A wind turbine's head stands on the top half metre of a mast, and this part is that length, 3,000 of them a year, outdoors in all weathers. Measured up from its foot at z = 0, where it continues a steel mast tube of 57.15 mm outside diameter, it is welded at the top into a flange ring with a 57.45 mm bore that reaches from z = 489.8 to the bolting face at 502.5, and a storm pushes sideways on the head with 600 N at z = 713. Inside, a cable gland hangs on the axis down to z = 465, and below it the wall must hold the root of a 6.35 mm hook that stands 30 mm up, carries about 30 N of cable, and has to be reached by finger from the top.

The wall is the mast's own, and the storm stays well within it: 600 N × 713 mm is 428 N m at the foot. Tube of 57.15 × 4.5 mm has a section modulus of 9,090 mm³, so it sees 47 MPa, a fifth of what S235 yields at. It is stock tube, sawn square, with one drilled hole.

The length is 497.5 mm. That stops the tube 5 mm below the flange's bolting face, so a fillet weld fits inside the ring without standing proud of the joint.

The hook's hole is 6.6 mm, at z = 405. The hook's tip then ends at 435, 30 mm under the gland, and 67.5 mm below the bolting face, where a finger reaches it. The hole goes through one wall only. Bending there is 600 × 308 mm = 185 N m, or 20 MPa, so even three times that at the hole's edge stays far below yield.

The part in CadQuery (millimetres):

```python
"""Pole."""

import cadquery as cq

POLE_D, POLE_WALL = 57.15, 4.5
POLE_H = 500  # to the seam between the flanges
REGISTER_H = 2.5
POLE_SETBACK = 5  # room for the weld inside the flange
BAR_HOLE = 6.6
BAR_Z = POLE_H - 95


def tube(d, wall, length):
    return cq.Workplane("XY").circle(d / 2).circle(d / 2 - wall).extrude(length)


bar_hole = (
    cq.Workplane("XZ", origin=(0, POLE_D / 2, BAR_Z))
    .circle(BAR_HOLE / 2)
    .extrude(2 * POLE_WALL)
)

pole = tube(POLE_D, POLE_WALL, POLE_H + REGISTER_H - POLE_SETBACK).cut(bar_hole)

result = pole
```
